Air at 4 bar pushes this piston up and down a 56 mm bore with a ring of magnets on its underside. Its lower rim is the datum, and carries a bonded rubber ring, 55.4 x 51.4 mm. Magnets and their steel disc, 51 mm across and 12 mm high together, must reach 3.2 mm below the rim. An M4 screw holds the disc and enters the piston by 6 mm. The piston runs on two guide strips for 4 x 1.55 mm grooves and seals with a 51 x 2.5 O-ring. On top, a 34 x 22 x 2 mm rubber buffer meets the roof, where a steel disc stands 1 mm proud. A 15 x 2 mm magnet must stop 0.8 mm short of that disc. Landed, the rim carries 985 N of air and up to 650 N of magnet pull. We need 400 a year.

The pocket's depth decides how close the magnets come to the sheet: 12 mm of stack less 3.2 mm gives 8.8 mm, held to ±0.02 mm from the rim. The piston is turned from light 6061 bar in two chuckings, so pocket and grooves run true.

At 21.5 mm high, it has room for a guide strip near each end, 13.8 mm apart. They keep the 55.5 mm body off the bore when the pull is off centre. The O-ring's groove lies between them, above the pocket. Beside the pocket, only 0.3 mm would remain under it.

The lower strip's groove leaves 0.85 mm to the pocket. That ring carries 1,635 N over 139 mm², or 12 MPa.

The buffer sits 1 mm deep in the crown, so its top is at 22.5 mm. The small magnet's seat is 2.8 mm deep, which gives the 0.8 mm gap. The M4 thread is blind, so no air passes through the piston.

CAD program (FreeCAD, mm):

```python
"""Piston. Stands on its rim."""

import FreeCAD as App
import Part
from FreeCAD import Vector

M4 = (4, 0.7, 3.3)
BREAK = 0.3
BORE_D = 56
KEEPER_T = 1.5
KEEPER_SEAT_H = 0.5
FLOOR_T = 1.1
CAP_STEP_Z = 4
PISTON_D, PISTON_H = 55.5, 21.5
BAND_Z = (2.2, 16)
BAND_GROOVE_W = 4.15
BAND_ROOT_D = 52.9
SEAL_Z = 11
SEAL_GROOVE_W = 3.15
SEAL_ROOT_D = 51.8
MAGNET_H = 8
BACKING_T = 4  # the disc carries the flux from pole to pole
POCKET_D, POLE_CLEAR = 51.2, 0.2  # the poles stop short of the floor
PACK_THREAD_L, PACK_DRILL_L = 7.5, 8.7  # blind thread for the screw that holds the disc
LANDING_T = 0.5
BUFFER_T = 2
BUFFER_SEAT_D = 35
BUFFER_SEAT_H = 1
LATCH_T = 2
LATCH_SEAT_D = 15.5
LATCH_GAP = 0.8
PISTON_Z = CAP_STEP_Z + LANDING_T
POCKET_H = FLOOR_T + POLE_CLEAR + MAGNET_H + BACKING_T - PISTON_Z
BUFFER_TOP = PISTON_H - BUFFER_SEAT_H + BUFFER_T
LATCH_Z = BUFFER_TOP - (KEEPER_T - KEEPER_SEAT_H) - LATCH_GAP - LATCH_T
UP, DOWN = Vector(0, 0, 1), Vector(0, 0, -1)


def sink(part, d, depth, z, direction):
    """The part with a flat-bottomed hole on its axis, sunk from height z."""
    return part.cut(Part.makeCylinder(d / 2, depth, Vector(0, 0, z), direction))


def rim(part, d, z):
    """The circular edge of that diameter at that height."""
    return [e for e in part.Edges if isinstance(e.Curve, Part.Circle) and abs(e.Curve.Radius - d / 2) < 1e-4 and abs(e.Curve.Center.z - z) < 1e-4]


piston = Part.makeCylinder(PISTON_D / 2, PISTON_H)
for z, width, root in (*[(z, BAND_GROOVE_W, BAND_ROOT_D) for z in BAND_Z], (SEAL_Z, SEAL_GROOVE_W, SEAL_ROOT_D)):
    groove = Part.makeCylinder(BORE_D / 2, width, Vector(0, 0, z))
    core = Part.makeCylinder(root / 2, width + 2, Vector(0, 0, z - 1))
    piston = piston.cut(groove.cut(core))
piston = sink(piston, POCKET_D, POCKET_H, 0, UP)
piston = sink(piston, M4[2], PACK_DRILL_L, POCKET_H, UP)
piston = sink(piston, M4[0], PACK_THREAD_L, POCKET_H, UP)
piston = sink(piston, BUFFER_SEAT_D, BUFFER_SEAT_H, PISTON_H, DOWN)
piston = sink(piston, LATCH_SEAT_D, PISTON_H - LATCH_Z, PISTON_H, DOWN)
piston = piston.makeChamfer(BREAK, rim(piston, PISTON_D, PISTON_H) + rim(piston, POCKET_D, 0))

result = piston
Part.show(result)
```
